Closing the chest of a small robot from below, this part also links the chest to the waist servo, which can stall at 0.34 N m. Datum is the waist axis at the middle of the robot, x left, y back, z up, in mm: the servo and its holder fill x -17.4 to 15.5, with a 4.8 mm spline at the left end and a 3 mm pivot sleeve at the right; the chest's wall stands on z 19.6, x ±28.7, y -36.7 to -0.2, with screw posts at x ±26, y -34 and -2.9; a circuit board lies with its underside at z 21.2 and has holes at x ±23.5, y -18.45. Arm leads come up at x ±24.7, between y -31 and -22. Twenty a year, used indoors.

The servo's torque has to get from a spline into a thin plate, so I make a fork of the two: a 2 mm floor with two arms that straddle the servo, 33.7 mm apart. ABS is light, and the plate prints flat on the bed with the arms standing up.

The left arm is 5 mm thick and grips the spline with half of a split clamp; a separate cap closes it. Beside the cap only 6.8 mm of its depth remains. At stall the section through a screw's pilot sees 340 / (3.4 x 6.8² / 6) = 13 MPa, across the layers, where printed ABS holds roughly 18. The right arm carries no torque, so 2.5 mm is enough, with its eye drilled to 3.1 mm. Both arms widen forward into the plate.

A board screw would find just 2 mm of thread in the floor. Bosses 3.2 mm deep under it raise that to 4.8 mm. Two rounded slots pass the arm leads.

The part in CadQuery (millimetres):

```python
"""Chest floor."""

import cadquery as cq

PILOT, CLEAR, HEAD_ROOM, LEAD_IN = 1.6, 2.2, 4.4, 0.3  # for 2 mm thread-forming screws, each 4 mm or more in its pilot
EYE_BORE = 3.1
END_FLOAT = 0.1
IDLER_SLEEVE = 2
SPLINE_D = 4.8
SPLINE_Z = (26, 32.4)
SPLINE_THREAD = 2.5
CRADLE_FLOOR = 4.4
HORN_Z, IDLER_Z, ARM_HALF = (29, 34), (-7.2, -4.7), 7
CLAMP_SLIT, CLAMP_PITCH, CLAMP_Z = 0.4, 8.4, 31.5
IDLER_SINK = -CRADLE_FLOOR - IDLER_SLEEVE + END_FLOAT - IDLER_Z[0]
CHEST_HALF = 28.7
CHEST_Y = (-36.7, -0.2)
CHEST_Z = (17.6, 39.2)
CHEST_PLATE = 2
WALL_Z = (CHEST_Z[0] + CHEST_PLATE, CHEST_Z[1] - CHEST_PLATE)
CHEST_POSTS, POST_D = [(x, y) for x in (-26, 26) for y in (-34, -2.9)], 5
CHEST_HORN_X = -13  # the servo's axis runs along x, and its heights count from here
CHEST_ARM = [(-ARM_HALF, -ARM_HALF), (ARM_HALF, -ARM_HALF), (ARM_HALF, WALL_Z[0]), (-16, WALL_Z[0]), (-16, CHEST_Z[0]), (-ARM_HALF, 9)]
FLOOR_SLOT = ((22.4, 27), (-31, -22))
BOARD_THICK = 1.6
BOARD_LEDGE = 1.6
BOARD_HOLES = [(x, sum(CHEST_Y) / 2) for x in (-23.5, 23.5)]
BOARD_SCREW_Z = WALL_Z[0] + BOARD_LEDGE + BOARD_THICK


def block(x, y, z):
    return cq.Workplane("XY", origin=(x[0], y[0], z[0])).box(
        x[1] - x[0], y[1] - y[0], z[1] - z[0], centered=False
    )


def arm(span):
    return (
        cq.Workplane("YZ", origin=(CHEST_HORN_X + span[0], 0, 0))
        .polyline(CHEST_ARM)
        .close()
        .extrude(span[1] - span[0])
        .edges("|X")
        .edges("<Z")
        .fillet(3)
    )


def bore(d, start, end):
    """A hole along the servo's axis."""
    return cq.Workplane("YZ", origin=(CHEST_HORN_X + start, 0, 0)).circle(d / 2).extrude(end - start)


def pilots(places, depth):
    """Pilot holes with a lead-in, down from each place."""
    lead_in = cq.Solid.makeCone(
        PILOT / 2 + LEAD_IN, PILOT / 2, LEAD_IN, cq.Vector(0, 0, 0), cq.Vector(0, 0, -1)
    )
    return (
        places.circle(PILOT / 2)
        .extrude(-depth)
        .union(places.eachpoint(lambda at: lead_in.moved(at), useLocalCoordinates=True))
    )


def idler_hole():
    """Turns on the sleeve of the idler screw, whose head lies in a spot face."""
    return bore(EYE_BORE, *IDLER_Z).union(bore(HEAD_ROOM, IDLER_Z[0], IDLER_Z[0] + IDLER_SINK))


def spline_socket():
    """For the 4.8 mm servo spline and its M2.5 centre screw."""
    lead_in = cq.Solid.makeCone(
        SPLINE_D / 2 + LEAD_IN,
        SPLINE_D / 2,
        LEAD_IN,
        cq.Vector(CHEST_HORN_X + HORN_Z[0], 0, 0),
        cq.Vector(1, 0, 0),
    )
    return (
        bore(SPLINE_D, HORN_Z[0], SPLINE_Z[1])
        .union(bore(SPLINE_THREAD + 0.3, *HORN_Z))
        .union(cq.Workplane(obj=lead_in))
    )


def clamp_seat(body):
    """The fixed half of a split clamp: the cap's notch, half the socket and two pilots."""
    notch = block(
        [CHEST_HORN_X + z for z in HORN_Z],
        (-ARM_HALF - 1, CLAMP_SLIT / 2),
        (-ARM_HALF - 0.2, ARM_HALF + 0.2),
    )
    screws = cq.Workplane("XZ", origin=(CHEST_HORN_X + CLAMP_Z, CLAMP_SLIT / 2, 0)).pushPoints(
        [(0, -CLAMP_PITCH / 2), (0, CLAMP_PITCH / 2)]
    )
    return (
        body.cut(notch)
        .cut(spline_socket())
        .cut(pilots(screws, ARM_HALF - CLAMP_SLIT / 2 + 0.8))
    )


def make_chest_floor():
    piece = block((-CHEST_HALF, CHEST_HALF), CHEST_Y, (CHEST_Z[0], WALL_Z[0])).edges("|Z").fillet(1.2)
    for span in (HORN_Z, IDLER_Z):
        piece = piece.union(arm(span))
    piece = clamp_seat(piece)
    piece = piece.cut(idler_hole())

    slot = block(*FLOOR_SLOT, CHEST_Z).edges("|Z").fillet(1.5)
    piece = piece.cut(slot).cut(slot.mirror("YZ"))

    posts = (
        cq.Workplane("XY", origin=(0, 0, BOARD_SCREW_Z - 8.4))
        .pushPoints(BOARD_HOLES)
        .circle(POST_D / 2)
        .extrude(CHEST_Z[0] - BOARD_SCREW_Z + 8.4)
    )
    board_screws = cq.Workplane("XY", origin=(0, 0, WALL_Z[0])).pushPoints(BOARD_HOLES)
    piece = piece.union(posts).cut(pilots(board_screws, 8 + 0.8 - BOARD_THICK - BOARD_LEDGE))

    floor_screws = (
        cq.Workplane("XY", origin=(0, 0, CHEST_Z[0]))
        .pushPoints(CHEST_POSTS)
        .circle(CLEAR / 2)
        .extrude(CHEST_PLATE)
    )
    return piece.cut(floor_screws)


result = make_chest_floor()
```
